Under the table of a wedge lift, this piece carries two sloping rails that ride on the wedge. Measure from the middle of the table's underside, x along the slope's rise. The rails are 7 mm wide and 86 mm long, 42 mm apart, and rise 2 in 5; their backs lie 17.3 mm down at x = 0. Each has five M2 screws, 15 mm apart, the middle one at x = -3, reaching 3.5 mm past its back. The table lies on top, and its two skirts, 57.04 mm apart, are screwed on from the sides with M3 at x = ±19, 3.5 mm down. A guide bracket hangs 6 mm down on M3 screws from above at x = -32, 6 mm to each side. The wedge's spine, 24.4 mm wide, passes between the rails up to 7.8 mm below the table. With 18 kg over a corner, one rail block bears 340 N. It works in vacuum; 60 a year.

Two rails on one slope with a spine between them call for two ribs under a web. The saddle is milled from an aluminium block. Its slope and both rail seats are cut in one clamping on an angle plate, so the rails are parallel and in one plane.

The web is 6 mm thick, which sets the bracket's height and stays 1.8 mm above the spine. The tunnel is 31 mm wide, 3.3 mm clear on each side. That leaves ribs 13 mm wide in a width of 57 mm, enough for a 7.05 mm seat, 0.6 mm deep, with a shoulder on each side.

The body runs from x = -39.5 to 34, so the rails overhang its ends but every screw has metal behind it. The rail threads are 4.3 mm deep; near the thin end that still leaves about 2 mm under the table.

The bracket's screw heads are sunk 3.35 mm, below the table, and grooves 0.5 mm deep vent them.

The part in CadQuery (millimetres):

```python
"""Saddle. Two sloping ribs, each with a rail, under a web. The table's underside lies at z = 43.8 here, not at 0."""

import math
import cadquery as cq

PITCH = {2: 0.4, 2.5: 0.45, 3: 0.5, 4: 0.7, 5: 0.8}
CLEAR = {2: 2.4, 2.5: 2.9, 3: 3.4, 4: 4.5, 5: 5.5}
CBORE = {2: 4.4, 2.5: 5, 3: 6, 4: 7.5, 5: 9.5}
VENT_W, VENT_DEEP = 2.381, 0.5  # grooves let the air out of each counterbore and dowel hole that the next plate covers
THREAD = dict(  # depths of the blind threads
    bumper=5, mount=7, x_motor=8, spare=8, stack=10.5, x_flag=6.5, x_nut=6, bracket=7.5, plate=7.2, cover=3.5, plate_side=4,
    bridge=7, y_flag=4.2, nut=7, z_nut=8, wall=6, ramp=4.3, table=6.3,
)
RAIL_7 = dict(w=7, h=4.8, waist=5.8, pitch=15, screw=2, head=4.2, sink=2.3, top=8, gap=1.5, block_w=17, across=12, deep=2.5)
SEAT_DEEP = 0.6
SEAT_PLAY = 0.05
M3_SINK = 3.35
Z_TRAVEL = 12
SLOPE = 0.4
RAMP = math.atan(SLOPE)
Z_RAIL_L, Z_RAIL_HOLES = 86, [k * RAIL_7["pitch"] for k in range(-2, 3)]
RAMP_RAIL_Y = 21
WEDGE_X = Z_TRAVEL / 2 / SLOPE  # the wedge's middle with the table down
WEDGE_SEAT = 23.9
TABLE_Z = 43.8
SADDLE_X, SADDLE_W, SADDLE_TUNNEL, SADDLE_WEB = (-39.5, 34), 57, 31, 6
SKIRT_H = 7
SKIRT_SCREWS = [(x, -SKIRT_H / 2) for x in (-19, 19)]
BRACKET_SCREWS = [(-32, -6), (-32, 6)]


def tapped(plane, points, size, deep):
    """Blind threads into a face, whose plane looks outward; the drill goes two pitches further."""
    drill, end = size - PITCH[size], deep + 2 * PITCH[size]
    hole = (
        cq.Workplane("XZ")
        .polyline([
            (0, 0), (size / 2, 0), (size / 2, -deep),
            (drill / 2, -deep), (drill / 2, -end), (0, -end - 0.3 * drill),
        ])
        .close()
        .revolve(360, (0, 0), (0, 1))
        .val()
    )
    return cq.Workplane(plane).pushPoints(points).eachpoint(lambda at: hole.moved(at), True)


RAMP_RAIL_SCREWS = [(x, y) for y in (-RAMP_RAIL_Y, RAMP_RAIL_Y) for x in Z_RAIL_HOLES]
RAMP_Z = WEDGE_SEAT - SLOPE * WEDGE_X  # height of the wedge's slope at x = 0
SADDLE_SEAT = cq.Plane(  # behind the sloping rails, looking down
    origin=(-RAIL_7["top"] * math.sin(RAMP), 0, RAMP_Z + RAIL_7["top"] * math.cos(RAMP)),
    xDir=(math.cos(RAMP), 0, math.sin(RAMP)),
    normal=(math.sin(RAMP), 0, -math.cos(RAMP)),
)


def saddle_outline():
    low = RAMP_Z + (RAIL_7["top"] - SEAT_DEEP) / math.cos(RAMP)
    return [*[(x, low + SLOPE * x) for x in SADDLE_X], *[(x, TABLE_Z) for x in SADDLE_X[::-1]]]


saddle = cq.Workplane("XZ").polyline(saddle_outline()).close().extrude(SADDLE_W / 2, both=True)

# clears the wedge's spine
tunnel = (
    cq.Workplane("XY")
    .box(SADDLE_X[1] - SADDLE_X[0], SADDLE_TUNNEL, TABLE_Z - SADDLE_WEB, centered=(False, True, False))
    .translate((SADDLE_X[0], 0, 0))
)
saddle = saddle.cut(tunnel)

rail_seats = (
    cq.Workplane(SADDLE_SEAT)
    .pushPoints([(0, -RAMP_RAIL_Y), (0, RAMP_RAIL_Y)])
    .box(Z_RAIL_L, RAIL_7["w"] + SEAT_PLAY, 2 * SEAT_DEEP, centered=(True, True, False))
)
saddle = saddle.cut(rail_seats).cut(tapped(SADDLE_SEAT, RAMP_RAIL_SCREWS, 2, THREAD["ramp"]))

# bracket screws, each with an air groove out to the end face
vent_start = SADDLE_X[0] - VENT_W
saddle = (
    saddle.copyWorkplane(cq.Workplane("XY", origin=(0, 0, TABLE_Z)))
    .pushPoints(BRACKET_SCREWS)
    .cboreHole(CLEAR[3], CBORE[3], M3_SINK, SADDLE_WEB)
)
for x, y in BRACKET_SCREWS:
    vent = (
        cq.Workplane("XY", origin=((vent_start + x) / 2, y, TABLE_Z))
        .slot2D(x - vent_start + VENT_W, VENT_W)
        .extrude(-VENT_DEEP)
    )
    saddle = saddle.cut(vent)

for way in (-1, 1):
    flank = cq.Plane(origin=(0, way * SADDLE_W / 2, TABLE_Z), xDir=(-way, 0, 0), normal=(0, way, 0))
    saddle = saddle.cut(tapped(flank, SKIRT_SCREWS, 3, THREAD["table"]))

result = saddle
```
